We need the middle cross member of a tethered underwater vehicle, 60 a year. It carries two float tubes and three thrusters, and takes the tether's pull.

Sizes in mm: y from the centre line, z up from the side walls' lower edge. The forward face is at x 174.5.
- Walls: inner faces y ±171, a 4.2 screw each at z 165.
- Float tubes: 82 diameter, at y ±107, z 226. Separate caps close over them, each drawn down by a 4.8 screw at y ±60.
- Stern thruster hangers: 4.2 screws at y ±75 and ±97, z 147 and 165, entering from behind.
- Vertical thruster: 4.2 screws at y ±22, z 173 and 186, passing through.
- Foam block: M5 at y ±30, z 236.
- Towing strap: 46 wide, 5 thick, centred at z 155.5; its 70 wide head bears on the forward face with 1,000 N.
- One 3.5 clip screw at y -56, z 150.

Each thruster pushes 34 N. Salt water.

The strap's 1,000 N governs; the thrusters are small beside it. I choose 15 mm PP sheet, routed, because it holds tapping screws in its face and its ends and doesn't corrode.

The plate reaches from z 138 to 225.5, with a raised middle to z 254 for the foam block's bolts. Half-round seats of 81.92 mm nip the tubes when the caps are drawn down. The strap slides through a 50 x 5.4 mm slot, which leaves its head 10 mm of bearing at each side: 1,000/(20 × 5) = 10 MPa.

Bending is worst under a tube, at the hanger holes: 500 × 74/(42 × 15²/6) = 24 MPa. That is near PP's yield of some 30 MPa, so the haul has to be proved by a load test.

The 4.2 screws that bite here get 3.2 mm pilots, those that pass get 4.5 mm holes. The cap screws' pilots are 3.7 mm and 20 mm deep.

The model, in build123d:

```python
"""Mid bulkhead. Here x is the vehicle's y, y is its z, and z runs forward from the aft face, which lies at the vehicle's x 159.5."""

from build123d import *

SHEET, BOARD, SLAB = 12, 15, 25  # polypropylene sheets
CORNER = 4  # routed inside corners
CLEAR, PILOT, PILOT_DEPTH = 4.5, 3.2, 16  # holes for 4.2 tapping screws
SMALL_PILOT = 2.7
BIG_PILOT = 3.7
NIP = 0.08
INSIDE = 171
TUBE_D = 82
FLOAT_Y = 107
FLOAT_Z = 226
BLOCK_SCREWS = [(-30, 236), (30, 236)]
SHELF_Z = 171
MID_Z = 138
MID_SCREWS = (165,)
CREST, CREST_HALF, SPLIT = 254, 49, 1  # the raised middle; gap under a tube cap
CAP_SCREW_Y = 60
EYE_SHEET = 5
EYE_TOP = SHELF_Z + SHEET - SLAB
EYE_SLOT = (50, 5.4)
THRUSTER_FEET = [(x, z) for x in (-22, 22) for z in (6, SLAB - 6)]
HANGER_HOLES = [(x, y) for x in (-11, 11) for y in (64, 82)]
SKIRT_TO = 72
STERN_Y = 86
STERN_Z = 83
VERTICAL_Z = 264
GRIP_AT = SKIRT_TO
MID_CLIP = (-56, 150)
BASE = (Align.CENTER, Align.CENTER, Align.MIN)


def drill(at, along, d, depth):
    with Locations(Plane(at, z_dir=along)):
        Cylinder(d / 2, depth, align=BASE, mode=Mode.SUBTRACT)


def round_off(sketch, radius, *points):
    fillet([sketch.vertices().sort_by_distance((*p, 0))[0] for p in points], radius)


def outline(*corners):
    """A face through (x, y) corners; a third value rounds the corner."""
    with BuildSketch() as face:
        Polygon(*[c[:2] for c in corners], align=None)
        for x, y, r in (c for c in corners if len(c) > 2):
            round_off(face, r, (x, y))
    return face.sketch


def both(corners):
    """The corners of one side, followed by their mirror images in x."""
    return [*corners, *((-x, *rest) for x, *rest in corners[::-1])]


def through(d, points):
    with Locations(*[tuple(p[:2]) for p in points]):
        Hole(d / 2)


def end_pilots(heights, thick):
    """Pilots in both ends of a cross member, whose x runs across the vehicle."""
    for side in (1, -1):
        for y in heights:
            drill((side * INSIDE, y, thick / 2), (-side, 0, 0), PILOT, PILOT_DEPTH)


def bulkhead(bottom, screws):
    """The plate with two tube seats, a raised middle and the pilots in its edges."""
    ledge = FLOAT_Z - SPLIT / 2
    with BuildSketch() as face:
        add(outline(*both([(INSIDE, bottom), (INSIDE, ledge), (CREST_HALF, ledge, CORNER), (CREST_HALF, CREST, 2)])))
        with Locations((FLOAT_Y, FLOAT_Z), (-FLOAT_Y, FLOAT_Z)):
            Circle((TUBE_D - NIP) / 2, mode=Mode.SUBTRACT)
    extrude(face.sketch, BOARD)
    end_pilots(screws, BOARD)
    for side in (1, -1):
        drill((side * CAP_SCREW_Y, ledge, BOARD / 2), (0, -1, 0), BIG_PILOT, 20)


STERN_FEET = [(side * STERN_Y + x, STERN_Z + y) for side in (1, -1) for x, y in HANGER_HOLES]
VERTICAL_FEET = [(x, VERTICAL_Z - GRIP_AT - z) for x, z in THRUSTER_FEET]

with BuildPart() as mid:
    bulkhead(MID_Z, MID_SCREWS)
    through(CLEAR, VERTICAL_FEET)
    through(PILOT, STERN_FEET)
    through(5.5, BLOCK_SCREWS)
    through(SMALL_PILOT, [MID_CLIP])
    with BuildSketch(), Locations((0, EYE_TOP - EYE_SHEET / 2)):
        SlotOverall(*EYE_SLOT)
    extrude(amount=BOARD, mode=Mode.SUBTRACT)

result = mid.part
```
